We need the housing at the end of a drone's arm. It carries the motor on top and the speed controller below, and lets air pass from one to the other.

Origin: rotor axis at the arm tube's height; x outward, z up.
- Tube: 33 mm, ending at x = -59, with a 3.1 mm hole underneath at x = -69 that sets it upright.
- Motor: 76 mm base seated at z = 11.5; four M4 on a 35 mm circle at 45 degrees. A 21.99 mm bore centres it, with the lower bearing 2 mm up; keep the middle 19 mm free. Air windows lie on the axes, 13 to 25.5 mm from the centre, and three 2.6 mm leads come down in a row along x, 5 mm apart, the middle one at (7.5, 31.5).
- Controller: 86 x 38 x 17, centred at x = 2, screwed to a removable 1.52 mm bottom cover with a 0.5 mm thermal pad between. Leave 8 mm above it for leads.
- Its cable comes from the tube through a bush that needs a 22 mm hole in a 10 mm wall.

Thrust is 88 N up, torque 3 N·m. Light weight counts. Make 80 a year.

Motor seat, tube bore and controller bay must agree in one piece, so I mill the pod from 6061. The plan is a teardrop, 78 mm wide at the motor and 41 at the neck.

The deck is 2.5 mm thick and the walls 2.2. A 21.94 mm spigot, 2 mm high, centres the motor and supports its lower bearing. Four 10 mm holes pass air, and a slot passes the leads. From cover to deck the bay is 26 mm deep, enough for controller, pad and leads. Its 3.5 mm corners suit an ordinary end mill. The cover lies in a rebate on four M3 bosses.

The tube enters a 33.05 mm bore, 39 mm deep. Thrust bends the arm with 88 x 0.098 = 8.6 N·m at its mouth. Two M3 screws pinch it across 1 mm slits, so the tube can be changed. An M3 cross screw from below finds the tube's hole and sets the rotor upright.

The part in build123d (millimetres):

```python
"""Pod."""

import math
from build123d import *

ROTOR_R = 600  # centre to each rotor axis
FOLD_R = 313  # centre to the faces of each folding joint
M3_CLEAR, M4_CLEAR = 3.4, 4.5
BREAK, LEAD_IN = 0.3, 0.5  # chamfers
SHEET_T = 1.52
TUBE_L = 220
TUBE_HOLE_AT = 10
SOCKET_D = 33.05
SLEEVE, SLEEVE_FLAT, SLEEVE_EAR, EAR_Z = 18.5, 8.2, 23.5, 6.5  # half sizes: across flats, top flat, over the ears, height of the ears
COVE_R = 5
PINCH_Y, PINCH_IN, PINCH_SEAT, SPOT_D = 20, 4.2, 6, 6
SLIT_W, SLIT_L = 1, 22
OUTER_FLOOR = 8
POD_R, POD_NOSE = 39, 15  # radius of the round end, and how far out its centre lies
POD_NECK, POD_COLLAR, POD_END, POD_HALF_W = -52, -83, -98, 20.5
POD_TOP, DECK_T, POD_WALL, POD_RIM = 11.5, 2.5, 2.2, 1.1
POD_CHAMFER = 8
FLUTES, FLUTE_DEPTH = (-55, -83), 1.5
POD_FLOOR = FOLD_R + OUTER_FLOOR + TUBE_L - ROTOR_R  # where the tube ends
POD_PASSAGE, PASSAGE_Z, BAY_END, BAY_CORNER = 22, -2.5, -49, 3.5
COVER_SCREWS = ((29, 31), (29, -31), (-20, 25), (-20, -25))
BOSS_D = 7
BOSS_THREAD = 8
PILOT_PLAY, PILOT_BORE = 0.05, 19
LEAD_SLOT = (7.5, 31.5, 15, 5.5)
DECK_VENT_D, DECK_VENT_PCD = 10, 38.5  # under the windows of the motor's base
MOTOR_PCD = 35
BEARING_SEAT = 21.99
PILOT_D = BEARING_SEAT - PILOT_PLAY
BEARING_ZS = (2, 12.5)
LOW = (Align.CENTER, Align.CENTER, Align.MIN)
HIGH = (Align.CENTER, Align.CENTER, Align.MAX)
SIDE = Plane(origin=(0, 0, 0), x_dir=(1, 0, 0), z_dir=(0, -1, 0))  # x and z, seen from -y


def sin(degrees):
    return math.sin(math.radians(degrees))


def cos(degrees):
    return math.cos(math.radians(degrees))


def polar(radius, turn, across=0):
    return (radius * cos(turn) - across * sin(turn), radius * sin(turn) + across * cos(turn))


def circle_of(pcd, start=0):
    return [polar(pcd / 2, start + 90 * k) for k in range(4)]


def mirrored(half):
    """An outline from its right half, given top to bottom."""
    return [(-a, b) for a, b in half] + half[::-1]


def tangent(point, centre, radius, side):
    """Where a line from the point touches the circle; side 1 is to the left, seen from the centre."""
    turn = math.atan2(point[1] - centre[1], point[0] - centre[0]) + side * math.acos(radius / math.dist(point, centre))
    return (centre[0] + radius * math.cos(turn), centre[1] + radius * math.sin(turn))


SLEEVE_HALF = [(SLEEVE_FLAT, SLEEVE), (SLEEVE_EAR, EAR_Z), (SLEEVE_EAR, -EAR_Z), (SLEEVE_FLAT, -SLEEVE)]


def pinch_spots(mouth, inward):
    return [(mouth + inward * PINCH_IN, side * PINCH_Y) for side in (-1, 1)]


def cross_spot(mouth, floor):
    """Where the cross screw enters a socket from below."""
    return (floor - math.copysign(TUBE_HOLE_AT, floor - mouth), 0, -SLEEVE)


def cut_socket(mouth, floor):
    """Bore, lead-in, slit, pinch screws and cross screw of a tube socket along x, in the part being built."""
    inward = math.copysign(1, floor - mouth)
    with Locations(Plane((mouth, 0, 0), z_dir=(-inward, 0, 0))):
        Cylinder(SOCKET_D / 2, abs(floor - mouth), align=HIGH, mode=Mode.SUBTRACT)
        Cone(SOCKET_D / 2, SOCKET_D / 2 + LEAD_IN, LEAD_IN, align=HIGH, mode=Mode.SUBTRACT)
    with Locations((mouth + inward * SLIT_L / 2, 0)):
        Box(SLIT_L, 3 * SLEEVE_EAR, SLIT_W, mode=Mode.SUBTRACT)
    with Locations(*pinch_spots(mouth, inward)):
        Cylinder(3 / 2, SLEEVE, align=HIGH, mode=Mode.SUBTRACT)  # M3
        Cylinder(M3_CLEAR / 2, SLEEVE, align=LOW, mode=Mode.SUBTRACT)
        with Locations((0, 0, PINCH_SEAT)):
            Cylinder(SPOT_D / 2, SLEEVE, align=LOW, mode=Mode.SUBTRACT)
    with Locations(cross_spot(mouth, floor)):
        Cylinder(3 / 2, SLEEVE, align=LOW, mode=Mode.SUBTRACT)  # M3


def teardrop(inset, end=POD_NECK):
    """The pod's plan, inset from its outside and closed at x = end."""
    touch = tangent((POD_NECK, POD_HALF_W), (POD_NOSE, 0), POD_R, -1)
    out = ((touch[0] - POD_NOSE) / POD_R, touch[1] / POD_R)
    x, y = touch[0] - inset * out[0], touch[1] - inset * out[1]
    neck = y + (x - end) * out[0] / out[1]
    with BuildSketch(mode=Mode.PRIVATE) as plan:
        with BuildLine():
            Polyline((x, y), (end, neck), (end, -neck), (x, -y))
            ThreePointArc((x, -y), (POD_NOSE + POD_R - inset, 0), (x, y))
        make_face()
        if inset:
            fillet(plan.vertices().group_by(Axis.X)[0], BAY_CORNER + POD_WALL - inset)
    return plan.sketch


def bay_outline():
    """The controller's bay, round the bosses for the cover's screws."""
    with BuildSketch(mode=Mode.PRIVATE) as bay:
        add(teardrop(POD_WALL, BAY_END))
        with Locations(*COVER_SCREWS):
            Circle(BOSS_D / 2, mode=Mode.SUBTRACT)
        wall = teardrop(POD_WALL, BAY_END).wire()
        fillet([v for v in bay.vertices() if wall.distance_to(v) < 0.01 and any(math.dist((v.X, v.Y), p) < BOSS_D for p in COVER_SCREWS)], BAY_CORNER)
    return bay.sketch


RAMP_FOOT = POD_NECK + SLEEVE - POD_TOP

with BuildPart() as pod:
    with BuildSketch(Plane.XY.offset(-SLEEVE)):
        add(teardrop(0))
        with Locations((POD_COLLAR, 0)):
            Rectangle(POD_NECK - POD_COLLAR, 2 * POD_HALF_W, align=(Align.MIN, Align.CENTER))
    extrude(amount=2 * SLEEVE)
    chamfer([e for e in pod.edges().group_by(Axis.Z)[-1] if e.center().X > POD_COLLAR + 1], POD_CHAMFER)
    with BuildSketch(SIDE):  # the deck, and the ramp down to it
        Polygon((POD_NECK, SLEEVE), (RAMP_FOOT, POD_TOP), (POD_NOSE + POD_R, POD_TOP), (POD_NOSE + POD_R, SLEEVE), align=None)
    extrude(amount=POD_R, both=True, mode=Mode.SUBTRACT)
    with BuildSketch(Plane.YZ.offset(POD_NECK)):  # the bevels under the socket
        with Locations((-POD_HALF_W, -SLEEVE), (POD_HALF_W, -SLEEVE)):
            RegularPolygon(POD_CHAMFER, 4)
    extrude(amount=POD_COLLAR - POD_NECK, mode=Mode.SUBTRACT)
    with BuildSketch(Plane.YZ.offset(POD_COLLAR)):
        Polygon(*mirrored(SLEEVE_HALF), align=None)
    extrude(amount=POD_END - POD_COLLAR)
    with Locations(*[(x, side * (POD_HALF_W + COVE_R - FLUTE_DEPTH)) for x in FLUTES for side in (-1, 1)]):
        Cylinder(COVE_R, 2 * SLEEVE, mode=Mode.SUBTRACT)
    with Locations((0, 0, POD_TOP)):  # centres the motor, and carries its lower bearing
        Cylinder(PILOT_D / 2, BEARING_ZS[0], align=LOW)
    chamfer(pod.edges().filter_by(GeomType.CIRCLE).filter_by(lambda e: abs(e.radius - PILOT_D / 2) < 0.01).sort_by(Axis.Z)[-1], BREAK)
    with BuildSketch(Plane.XY.offset(-SLEEVE)):
        add(bay_outline())
    extrude(amount=SLEEVE + POD_TOP - DECK_T, mode=Mode.SUBTRACT)
    with BuildSketch(Plane.XY.offset(-SLEEVE)):
        add(teardrop(POD_RIM, BAY_END - POD_WALL + POD_RIM))
    extrude(amount=SHEET_T, mode=Mode.SUBTRACT)
    with BuildSketch(Plane.XY.offset(POD_TOP - DECK_T)):
        Circle(PILOT_BORE / 2)
        with Locations(*circle_of(MOTOR_PCD, 45)):
            Circle(M4_CLEAR / 2)
        with Locations(*circle_of(DECK_VENT_PCD)):
            Circle(DECK_VENT_D / 2)
        with Locations(LEAD_SLOT[:2]):
            SlotOverall(*LEAD_SLOT[2:])
    extrude(amount=SLEEVE, mode=Mode.SUBTRACT)
    with Locations(*[(x, y, SHEET_T - SLEEVE) for x, y in COVER_SCREWS]):
        Cylinder(3 / 2, BOSS_THREAD, align=LOW, mode=Mode.SUBTRACT)  # M3
    cut_socket(POD_END, POD_FLOOR)
    with Locations(Plane.YZ.offset(POD_FLOOR) * Pos(0, PASSAGE_Z)):
        Cylinder(POD_PASSAGE / 2, BAY_END - POD_FLOOR, align=LOW, mode=Mode.SUBTRACT)

result = pod.part
```
